This blade is one of two on a small drone's rotor that turns clockwise, seen from above, at up to 9,000 rpm. It hangs on a 2.5 mm upright pin, 6.5 mm from the rotor's axis, in a 2.7 mm gap between two bars 7.6 mm wide; a central post of 3.5 mm stands between the pins. It must swing freely, at least 90° each way, so that it can be laid back for packing and give way when it hits something. The drone's body comes within 58 mm of the rotor's axis. Each blade lifts up to 0.22 N, and power is scarce. Users replace broken ones themselves. Two of the drone's four rotors turn anticlockwise, and carry the mirror image of this blade on the same hubs. 1.2 million are needed a year.

A blade that hits furniture should bend rather than shatter, so I mould it in polypropylene. It reaches 50 mm from its pin, which puts the tip at 56.5 mm, inside the 58 mm limit.

The chord is about 15 mm near the root and 9 mm at the tip. The pitch falls from 18° to about 10°, because the outer part moves faster and needs less angle. The sheet is 0.8 mm thick and cambered, and the leading edge faces clockwise.

The root is 2.4 mm thick, which leaves 0.3 mm in the gap, and its 2.7 mm hole turns freely on the pin. Its 3.2 mm radius clears the central post. Spin loads it most: about 0.5 g at 27.6 mm radius pulls with 0.0005 × 0.0276 × 942² = 12 N. Beside the hole 3.7 × 2.4 mm remain, so the stress is 1.4 MPa. A shallow recess lightens the thick root.

This blade's mirror image fits the same pin; fitted here by mistake, that one would push down, and the drone would tip over at take-off. So the upper face carries a raised letter B, 3 mm high and 0.2 mm proud, 12 mm from the pin. The blade that comes off, and the other one on its rotor, show the user which letter to fit. I ask the mirror image's designer for an A of the same size in the same place.

CAD program (CadQuery, mm):

```python
"""Blade B. Turns clockwise."""

import math
import cadquery as cq

PLAY = 0.2  # between moulded faces that pass each other
PIN_D = 2.5
BLADE_ROOT_THICK = 2.4
BLADE_ROOT_R = 3.2
BLADE_ROOT_LENGTH = 8
BLADE_LENGTH = 50
BLADE_THICK = 0.8
LETTER_AT, LETTER_PROUD = 12, 0.2  # tells the blade from its mirror image, which fits the same pin
LEADING_EDGE = [(1, 2.4), (5, 5.2), (9.5, 6.9), (15, 7), (30, 6.1), (BLADE_LENGTH, 4.6)]
TRAILING_EDGE = [(BLADE_LENGTH, -4.4), (32, -6.2), (17, -7.9), (11, -7.5), (5.5, -4.7), (1, -2.4)]
BLADE_ROWS = [(-1, 0, 0.1, 0), (4.5, 7, 0.4, 0), (10, 17, 1.2, 0), (15.5, 18, 1.4, -0.1), (21, 17, 1.4, -0.4), (26.5, 15.5, 1.4, -0.7),
              (32, 14, 1.4, -1), (37.5, 12.5, 1.4, -1.3), (43, 11.5, 1.4, -1.6), (48.5, 10.5, 1.4, -1.9), (54, 9.5, 1.4, -2.2)]


def blade_sheet(over, under):
    """The twisted, cambered sheet that a blade is cut from, between two heights off its mean surface."""
    sections, half = [], 10
    for x, pitch, camber, z in BLADE_ROWS:
        mean = [cq.Vector(x, y, z + y * math.tan(math.radians(pitch)) - camber * (y / half) ** 2) for y in (-half, 0, half)]
        top, bottom = ([p + cq.Vector(0, 0, h) for p in mean] for h in (over, under))
        sections.append(cq.Wire.assembleEdges([
            cq.Edge.makeSpline(top),
            cq.Edge.makeLine(top[2], bottom[2]),
            cq.Edge.makeSpline(bottom[::-1]),
            cq.Edge.makeLine(bottom[0], top[0]),
        ]))
    return cq.Solid.makeLoft(sections)


def make_blade_a():
    """Turns anticlockwise; its pin is at the origin."""
    sheet = blade_sheet(BLADE_THICK / 2, -BLADE_THICK / 2)
    blade = (
        cq.Workplane("XY", origin=(0, 0, -6))
        .spline(LEADING_EDGE)
        .lineTo(*TRAILING_EDGE[0])
        .spline(TRAILING_EDGE[1:], includeCurrent=True)
        .close()
        .extrude(12)
        .edges("|Z").edges(">X").fillet(1.5)
        .intersect(cq.Workplane(obj=sheet))
    )
    root = (
        cq.Workplane("XY", origin=(0, 0, -BLADE_ROOT_THICK / 2))
        .circle(BLADE_ROOT_R)
        .extrude(BLADE_ROOT_THICK)
        .moveTo(BLADE_ROOT_LENGTH / 2, 0)
        .slot2D(BLADE_ROOT_LENGTH, 5.2)
        .extrude(BLADE_ROOT_THICK)
    )
    pocket = (
        cq.Workplane("XY", origin=(0, 0, BLADE_ROOT_THICK / 2))
        .moveTo(BLADE_ROOT_LENGTH - 3.2, 0)
        .slot2D(4.8, 3.6)
        .extrude(-0.7)
    )
    r, mouth, lead_in = (PIN_D + PLAY) / 2, -BLADE_ROOT_THICK / 2, 0.2
    pin_hole = (
        cq.Workplane("XZ")
        .polyline([(0, mouth), (r + lead_in, mouth), (r, mouth + lead_in), (r, -mouth), (0, -mouth)])
        .close()
        .revolve(360, (0, 0, 0), (0, 1, 0))
    )
    return blade.union(root).cut(pocket).cut(pin_hole)


def raised_letter():
    """A B, 3 high, cut from the blade's own sheet set a little higher. Its bowls are alike, so it reads the same when mirrored."""
    bowls = [(LETTER_AT, 0.625), (LETTER_AT, -0.625)]
    bowl = cq.Workplane("XY").box(2, 1.75, 12).edges("|Z").fillet(0.8)
    letter = cq.Workplane("XY").box(1, 3, 12).translate((LETTER_AT - 0.5, 0, 0))
    for x, y in bowls:
        letter = letter.union(bowl.translate((x, y, 0)))
    for x, y in bowls:
        letter = letter.cut(cq.Workplane("XY").box(1, 0.75, 12).translate((x, y, 0)))
    sheet = blade_sheet(BLADE_THICK / 2 + LETTER_PROUD, LETTER_PROUD - BLADE_THICK / 2)
    return letter.intersect(cq.Workplane(obj=sheet))


result = make_blade_a().union(raised_letter()).mirror("XZ")
```
